- Closes the underside of a micro servo and clamps its lead. 500,000 a year, indoor use.
- Measure depths from the seam with the middle case, x from the case's middle toward the output end.
- The middle case is 22.5 x 12 mm at the seam, corners R1. In each long side it has a groove 16.1 long and 0.8 deep, its outer wall at y ±5.55.
- The motor hangs 2.2 mm below the seam at x -6.15; it is 10 round and 8 over its flats, which face x.
- A circuit board of 20 x 9.7 mm has its lower face at 3.3 mm. Its corners are cut away to R1.6 round the screws. Parts up to 1.2 mm high hang from it.
- Four screws of 1.2 mm enter from below at x ±9.9, y ±4.65. Their heads, 2 across and 0.55 high, may not stand proud.
- Three cores, each 1.2 mm thick, leave side by side at the seam through the output end. A tug must not reach their solder.
- Depth available: 6.2 mm.

A moulding in PBT-GF30 gives all of this in one piece, with the core forming inside, lips and lead notch together.

The depth adds up from the board. Its corner seats lie at 3.5 mm, 0.2 mm clear of it, so that closing the case can't bend it. Another 1.3 mm takes the parts, and the floor is 0.8 mm: 5.6 mm in all. Each seat is a ledge round the screw's boss that reaches about 0.5 mm under the board at its cut corner.

The lead's notch is 1 mm high for 1.2 mm cores. Closing the seam squeezes them by a sixth, which holds the lead without another piece.

Corner notches 0.6 mm deep sink the 0.55 mm screw heads. They are 2.4 mm square, and a head reaches 2.35 mm in from the edge.

Two lips, 0.4 mm thick and 0.6 mm high, locate the cover in the grooves with 0.05 mm to spare.

CAD program (FreeCAD, mm):

```python
"""Bottom cover. Drawn base upward, with its seam at z = 0."""

import math
import FreeCAD as App
import Part
from FreeCAD import Vector

case_l, case_w, wall, draft_angle = 22.5, 12, 0.9, 0.5
low_seam_z = 5.6
deck_z = 16.4
corner_r = 1
seam_chamfer = 0.1
notch_w, notch_depth = 2.4, 0.6
deck_t, floor_t = 1, 0.8
screw_x, screw_y, boss_r, channel_d, channel_w = 9.9, 4.65, 1.3, 1.5, 1.1
screw_hole_d = 1.3
case_head_d = 2
lip_gap = 0.05
side_lip_l, side_lip_w, side_lip_h = 16, 0.4, 0.6
inside_r = 0.25
stage_1 = (0.2, 8, 48, 0.35, 1.35)
stage_4 = (0.4, 7, 23, 0.35, 1.18)


def centres(stage):
    return stage[0] * (stage[1] + stage[2]) / 2


output_x = case_l / 2 - 5.8
pin_x = output_x - centres(stage_4)
motor_x = pin_x - centres(stage_1)
end_play = 0.2
motor_d = 10
motor_flats = 8
motor_l = 12
motor_gap = 0.15
motor_foot_h = 0.3
ceiling_z = deck_z - deck_t
board_t = 0.8
board_top_z = ceiling_z - motor_l - motor_foot_h
seat_r, seat_z = 2.1, board_top_z - board_t - end_play
core_pitch = 1.2
clamp_h = 1
corners = [(sx * screw_x, sy * screw_y) for sx in (-1, 1) for sy in (-1, 1)]
motor_corners = corners[:2]
quarters = [(1, 1), (-1, 1), (-1, -1), (1, -1)]
O = Vector(0, 0, 0)
X = Vector(1, 0, 0)
Z = Vector(0, 0, 1)


def taper(depth):
    """How far a drafted wall leans in over a depth."""
    return depth * math.tan(math.radians(draft_angle))


def direction(a, b):
    """The angle of the line from a to b, in degrees."""
    return math.degrees(math.atan2(b.y - a.y, b.x - a.x))


def drafted_block(x, y, depth):
    """A drafted block, which reaches x and y to each side at its foot."""
    d = taper(depth)
    block = Part.makeWedge(-x, 0, -y, d - y, d - x, x, depth, y, y - d, x - d)
    # A wedge narrows along Y
    return block.rotated(O, X, 90)


def drafted_core(x, y, depth, corner):
    """A drafted block with its four corners cut back along a line of points."""
    points = []
    for sx, sy in quarters:
        turn = [Vector(sx * p.x, sy * p.y, 0) for p in corner]
        points += turn if sx == sy else turn[::-1]
    core = Part.Face(Part.makePolygon(points + points[:1])).extrude(Vector(0, 0, depth))
    return core.common(drafted_block(x, y, depth))


def sectors(centre, r, depth, start, end):
    """The drafted roundings of four like corners; the angles are those of the first."""
    shapes = []
    for sx, sy in quarters:
        turn = (start if sx == sy else -end) + (0 if sx > 0 else 180)
        sector = Part.makeCone(r, r - taper(depth), depth, O, Z, end - start)
        shapes.append(sector.rotated(O, Z, turn).translated(Vector(sx * centre.x, sy * centre.y, 0)))
    return shapes


def case_body(depth):
    """The outside of the middle case and the bottom cover."""
    x, y = case_l / 2, case_w / 2
    c = Vector(x - corner_r, y - corner_r, 0)
    body = drafted_core(x, y, depth, [Vector(x + 1, c.y, 0), c, Vector(c.x, y + 1, 0)])
    return body.multiFuse(sectors(c, corner_r, depth, 0, 90)).removeSplitter()


def room(depth, inset=0, boss=boss_r):
    """The inside of the walls, less the four screw bosses."""
    x, y = case_l / 2 - wall - inset, case_w / 2 - wall - inset
    r, round_r = boss + inset, 2 * inside_r
    reach = r + round_r
    screw = Vector(screw_x, screw_y, 0)
    # Centres of the roundings between the boss and the two walls
    c1 = Vector(x - round_r, screw_y - math.sqrt(reach**2 - (screw_x - x + round_r) ** 2), 0)
    c2 = Vector(screw_x - math.sqrt(reach**2 - (screw_y - y + round_r) ** 2), y - round_r, 0)
    pocket = drafted_core(
        x, y, depth,
        [Vector(x + 1, c1.y, 0), c1, screw, c2, Vector(c2.x, y + 1, 0)],
    )
    for px, py in corners:
        p = Vector(px, py, 0)
        # The seam of the cone faces outward, clear of the pocket
        cone = Part.makeCone(r, r + taper(depth), depth).rotated(O, Z, direction(O, p))
        pocket = pocket.cut(cone.translated(p))
    roundings = sectors(c1, round_r, depth, 0, direction(c1, screw))
    roundings += sectors(c2, round_r, depth, direction(c2, screw), 90)
    return pocket.multiFuse(roundings).removeSplitter()


def motor_pocket(depth):
    """A circle with two flats, which face along X."""
    r = motor_d / 2 + motor_gap
    pocket = Part.makeCone(r, r - taper(depth), depth)
    pocket = pocket.common(drafted_block(motor_flats / 2 + motor_gap, r + 1, depth))
    return pocket.translated(Vector(motor_x, 0, 0))


def channel(depth, x, y):
    """Beside the motor there is no room for a wall round a screw, so its hole opens into the motor's pocket."""
    r = channel_d / 2
    pocket = Part.makeCone(r, r - taper(depth), depth)
    opening = drafted_block(boss_r / 2, channel_w / 2, depth).translated(Vector(boss_r / 2, 0, 0))
    pocket = pocket.fuse(opening).removeSplitter()
    angle = math.degrees(math.atan2(-y, motor_x - x))
    return pocket.rotated(O, Z, angle).translated(Vector(x, y, 0))


seat, floor = low_seam_z - seat_z, low_seam_z - floor_t

cover = case_body(low_seam_z)
cover = cover.makeChamfer(seam_chamfer, [e for e in cover.Edges if e.CenterOfMass.z < 0.001])

# Room for the board, with a seat in each corner
cover = cover.cut(room(seat))
cover = cover.cut(motor_pocket(seat))
for x, y in motor_corners:
    cover = cover.cut(channel(seat, x, y))
cover = cover.removeSplitter()

depth = floor - seat
pocket = room(depth, lip_gap, seat_r)
pocket = pocket.makeFillet(inside_r, [e for e in pocket.Edges if e.CenterOfMass.z > depth - 0.001])
cover = cover.cut(pocket.translated(Vector(0, 0, seat)))

for side in (-1, 1):
    y = side * (case_w - 2 * wall + side_lip_w) / 2
    lip = Part.makeBox(
        side_lip_l, side_lip_w, side_lip_h,
        Vector(-side_lip_l / 2, y - side_lip_w / 2, -side_lip_h),
    )
    cover = cover.fuse(lip)
cover = cover.removeSplitter()

# Notches for the screw heads
notch = Part.makeBox(
    2 * notch_w, 2 * notch_w, notch_depth,
    Vector(-notch_w, -notch_w, low_seam_z - notch_depth),
)
notch = notch.makeFillet(
    case_head_d / 2,
    [e for e in notch.Edges if abs(e.CenterOfMass.z - (low_seam_z - notch_depth / 2)) < 0.001],
)
for sx, sy in quarters:
    cover = cover.cut(notch.translated(Vector(sx * case_l / 2, sy * case_w / 2, 0)))

for x, y in corners:
    cover = cover.cut(Part.makeCylinder(screw_hole_d / 2, low_seam_z, Vector(x, y, 0)))

# The notch that clamps the lead: it squeezes the cores by a sixth
clamp_w = 3 * core_pitch + lip_gap
cover = cover.cut(
    Part.makeBox(2 * wall, clamp_w, clamp_h, Vector((case_l - wall) / 2 - wall, -clamp_w / 2, 0))
)

result = cover.removeSplitter()
Part.show(result)
```
